A small push-button drain valve needs its spring chamber closed for good. The chamber is a Ø5.8 bore in an acetal barrel of Ø7.8, and the barrel's end face is the datum.

Three things meet this part inside the bore. A compression spring, Ø5 outside and Ø3.9 inside, needs a flat seat 1.5 mm in. The valve's plunger, Ø2.6 at its end, needs a firm stop on the axis 2.5 mm in. The bore itself must be tight against water, oil and air at 1.0 MPa, with proof at 1.5 MPa.

The finger that works the valve may push 40 N onto the stop. The valve is never opened for service; a blocked one is replaced whole. It works at −5 to 60 °C, and we need 120,000 a year.

The valve is never opened again, so the plug is welded on, with no thread or seal to find room for. It is moulded in acetal because the barrel is acetal and the two must fuse.

A flange of Ø7.8, 1 mm thick, covers the barrel's end. Left plain, its contact ring between Ø5.8 and Ø7.8 would have 21 mm². Proof pressure pushes with π × 2.9² × 1.5 = 40 N. Even with the finger's full 40 N added, the ring would carry less than 4 MPa if it were welded all over.

A spigot reaches 1.5 mm into the bore. It centres the plug for welding, and its end face is the spring's seat.

But a weld on that ring can't be trusted to be tight: flange and barrel would meet flat on flat, and beside a spigot of the bore's own Ø5.8 ultrasound finds no edge or overlap to melt. So the spigot's first 1 mm under the flange is Ø6.2, to melt its way into the bore, and its last 0.5 mm is Ø5.7, as a guide. That weld has π × 5.8 × 1 = 18 mm² and carries the same 80 N at 4.4 MPa in shear. While it is made, a close nest must hold the barrel, or its 1 mm wall spreads away from the step.

The step pushes π × (3.1² − 2.9²) × 1 = 3.8 mm³ of plastic aside. A groove round it in the flange's underside, 0.4 mm deep and out to Ø7.3, has room for 4.2 mm³, so the flange's rim can still close on the barrel's end and set the depth of seat and stop.

From the spring's seat a nose, Ø3 narrowing to Ø2.8, stands 1 mm further in. It fits inside the spring's Ø3.9 and stops the plunger, so the stroke ends on solid plastic and not on closed coils.

The model, in build123d:

```python
"""Drain plug. The barrel's end face is at Z = 8, and the bore runs down from it."""

from build123d import *

DRAIN_R = 3.9
DRAIN_BACK = 8
DRAIN_BORE = 2.9
PLUG_X = 6.5
GUIDE_R = DRAIN_BORE - 0.05  # centres the plug for welding
WELD_R, WELD_Z = DRAIN_BORE + 0.2, DRAIN_BACK - 1  # a step that melts its way into the bore
MELT_R, MELT_TOP = 3.65, DRAIN_BACK + 0.4  # groove that takes the melt


def outline(points):
    """A closed outline; a third number rounds that corner."""
    with BuildSketch() as sketch:
        Polygon(*[p[:2] for p in points], align=None)
        for x, y, radius in (p for p in points if len(p) == 3):
            fillet(sketch.vertices().sort_by_distance((x, y, 0))[0], radius)
    return sketch.sketch


def turned(points, mode=Mode.ADD, at=Pos(), arc=360):
    """Revolves (radius, height) points about the Z axis of a place."""
    return revolve(at * (Plane.XZ * outline(points)), Axis.Z.located(at), arc, mode=mode)


with BuildPart() as plug:
    turned([(0, PLUG_X - 1), (1.4, PLUG_X - 1), (1.5, PLUG_X), (GUIDE_R, PLUG_X), (GUIDE_R, WELD_Z),
            (WELD_R, WELD_Z), (WELD_R, MELT_TOP), (MELT_R - 0.1, MELT_TOP), (MELT_R, DRAIN_BACK),
            (DRAIN_R, DRAIN_BACK), (DRAIN_R - 0.05, DRAIN_BACK + 1, 0.4), (0, DRAIN_BACK + 1)])

result = plug.part
```
